Design the wheel centre that joins a rubber tyre to a small gearmotor on a school football robot. Measure along the axle from the outer face of the motor's mounting plate.

- Shaft: 5.4 mm across, two flats 3.7 mm apart, ending at 8 mm. The plate does not turn.
- Tyre: its middle plane lies at 19.5 mm. It is 65 mm across and 26 mm wide, hollow, with two beads 2.7 mm wide and 20.6 mm apart, bored 48.8 mm. It must sit stretched and not creep sideways.
- Two screw heads stand 1.7 mm off the plate, about 22 mm from the axle.
- Load: 3.8 N down, 2 N sideways at the floor, 0.15 N·m of drive.
- It goes on and comes off by hand, with no tools.
- 4,000 a year, indoors.

Four thousand a year carries a mould, and ABS is tough and springs enough for a push fit.

The hub is 9 mm across and reaches in to 0.8 mm from the plate, which gives a seat 7.2 mm deep on the shaft. The seat's flats carry the drive: 0.15 N·m presses them with about 5 N/mm² on average. They are 3.75 mm apart at the floor of the seat and widen toward its mouth with draft. One thin rib on each flat, 3.5 mm from rib to rib, crushes on the shaft and holds the wheel on.

The tyre sits on 50 mm seats, stretched by 1.2 mm on diameter. A raised band, 52 mm across and 20.6 mm wide, stands between the beads and stops them creeping. The mould parts at the band's edge, under the tyre.

Five spokes join hub and rim near the outer face. They are hollowed from behind to 1.8 mm side walls, to limit sink marks.

The model, in build123d:

```python
"""Wheel. The origin lies on the axle in the tyre's middle plane, 19.5 mm out from the motor's plate; z runs outward."""

import math
from build123d import *

SHEET = 1
EDGE_R = 1
TRACK = 123
MOTOR_X = 41
TAB_X = MOTOR_X + SHEET
SHAFT_D, SHAFT_FLATS, SHAFT_OUT = 5.4, 3.7, 9
TYRE_W = 26
TYRE_WALL = 2.7
SEAT_R, BAND_R, RIM_W, RIM_BORE_R = 25, 26, 25, 23
BAND_HALF = TYRE_W / 2 - TYRE_WALL
SPOKES, SPOKE_ROOT_W, SPOKE_TIP_W, SPOKE_FACE, SPOKE_BACK = 5, 10, 6.5, 11.5, 6.5
WINDOW_R, WINDOW_NOSE_R = 22.3, 6.5
WHEEL_WALL, POCKET_DEPTH, WALL_FILLET = 1.8, 2.4, 0.6
CAP_D, CAP_RING_D, CAP_RING_DEPTH = 10, 16, 0.8
HUB_D, HUB_SHOULDER, HUB_GAP, HUB_DRAFT = 9, 0.6, 0.8, 0.6
HUB_PLAY, SEAT_DRAFT = 0.05, 0.5  # over the shaft's flats at the floor of their seat, which widens to its mouth
HUB_GRIP, RIB_R = 0.2, 0.15  # one thin crush rib grips each flat, and gives before the hub does
HUB_END = TAB_X + HUB_GAP - TRACK / 2
HUB_DEPTH = SHAFT_OUT - SHEET - HUB_GAP
DRAFT = 1
LEAN = math.tan(math.radians(DRAFT))
UP = (Align.CENTER, Align.CENTER, Align.MIN)
STANDING = (Align.CENTER, Align.MIN)


def spoke_star():
    with BuildSketch() as star:
        with PolarLocations(0, SPOKES):
            Polygon((0, -SPOKE_ROOT_W / 2), (RIM_BORE_R, -SPOKE_TIP_W / 2), (RIM_BORE_R, SPOKE_TIP_W / 2), (0, SPOKE_ROOT_W / 2), align=None)
        fillet(star.vertices().filter_by(lambda v: math.hypot(v.X, v.Y) < RIM_BORE_R / 2), WINDOW_NOSE_R)
    return star.sketch


def wheel_hub():
    with BuildPart() as hub, Locations((0, 0, HUB_END)):
        length = SPOKE_BACK + POCKET_DEPTH - HUB_END
        Cone(HUB_D / 2, HUB_D / 2 + math.tan(math.radians(HUB_DRAFT)) * length, length, align=UP)
    return hub.part


def wheel_hollows():
    """The pocket behind the spokes and the hub's bore"""
    star, hub, floor = spoke_star(), wheel_hub(), HUB_END + HUB_DEPTH
    flare = HUB_DEPTH * math.tan(math.radians(SEAT_DRAFT))
    with BuildPart() as hollows:
        with BuildSketch(Plane.XY.offset(SPOKE_BACK)) as pocket:
            add(star)
            offset(amount=-WHEEL_WALL, kind=Kind.INTERSECTION)
            fillet(pocket.vertices().filter_by(lambda v: math.hypot(v.X, v.Y) > WINDOW_R - WHEEL_WALL), EDGE_R)
        extrude(amount=POCKET_DEPTH)
        add(hub, mode=Mode.SUBTRACT)
        fillet(hollows.edges().group_by(Axis.Z)[-1], WALL_FILLET)
        with BuildSketch(Plane.XY.offset(HUB_END)):  # TT gearmotor shaft, 5.4 with flats 3.7
            Circle(SHAFT_D / 2 + flare)
            Rectangle(SHAFT_FLATS + HUB_PLAY + 2 * flare, 2 * SHAFT_D, mode=Mode.INTERSECT)
        extrude(amount=HUB_DEPTH, taper=SEAT_DRAFT)
        with Locations((0, 0, HUB_END)), GridLocations(SHAFT_FLATS - HUB_GRIP + 2 * RIB_R, 0, 2, 1):
            Cylinder(RIB_R, HUB_DEPTH, align=UP, mode=Mode.SUBTRACT)
        with BuildSketch(Plane.XY.offset(HUB_END)):  # lead-in
            Circle(SHAFT_D / 2 + 0.4)
            Rectangle(SHAFT_FLATS + 0.8, 2 * SHAFT_D, mode=Mode.INTERSECT)
        extrude(amount=0.7, taper=40)
        with BuildSketch(Plane.XY.offset(floor)):  # cored on, behind a shoulder for the shaft's end
            Circle(SHAFT_D / 2 - HUB_SHOULDER)
            Rectangle(SHAFT_FLATS - 2 * HUB_GRIP, SHAFT_D, mode=Mode.INTERSECT)
        extrude(amount=SPOKE_BACK + POCKET_DEPTH - floor, taper=HUB_DRAFT)
    return hollows.part


star, hub, hollows, edge = spoke_star(), wheel_hub(), wheel_hollows(), RIM_W / 2
with BuildPart() as wheel:
    with BuildSketch(Plane.XZ) as section:  # the tyre's beads sit on each side of the raised band
        Polygon(
            (0, SPOKE_BACK), (RIM_BORE_R, SPOKE_BACK), (RIM_BORE_R + 0.35, -edge), (SEAT_R - 0.4, -edge), (SEAT_R - 0.05, 0.4 - edge), (SEAT_R, -BAND_HALF),
            (BAND_R, -BAND_HALF), (BAND_R - LEAN * 2 * BAND_HALF, BAND_HALF), (SEAT_R, BAND_HALF), (SEAT_R - 0.05, edge - 0.4), (SEAT_R - 0.4, edge),
            (RIM_BORE_R + 0.6, edge), (RIM_BORE_R - 0.2, SPOKE_FACE), (0, SPOKE_FACE), align=None,
        )
        fillet(section.vertices().filter_by(lambda v: v.X > 0 and (math.isclose(v.Y, SPOKE_BACK) or math.isclose(v.X, SEAT_R))), WALL_FILLET)
    revolve(axis=Axis.Z)
    add(hub)
    with BuildSketch(Plane.XY.offset(SPOKE_FACE)) as windows:
        Circle(WINDOW_R)
        add(star, mode=Mode.SUBTRACT)
        fillet(windows.vertices().filter_by(lambda v: math.hypot(v.X, v.Y) > WINDOW_R - 0.1), EDGE_R)
    extrude(amount=SPOKE_BACK - SPOKE_FACE, taper=DRAFT, mode=Mode.SUBTRACT)
    with BuildSketch(Plane.XZ) as ring:  # ring round the centre cap
        with Locations(((CAP_RING_D + CAP_D) / 4, SPOKE_FACE)):
            Trapezoid((CAP_RING_D - CAP_D) / 2, CAP_RING_DEPTH, 60, rotation=180, align=STANDING)
        fillet(ring.vertices().group_by(Axis.Y)[0], WALL_FILLET)
    revolve(axis=Axis.Z, mode=Mode.SUBTRACT)
    add(hollows, mode=Mode.SUBTRACT)

result = wheel.part
```
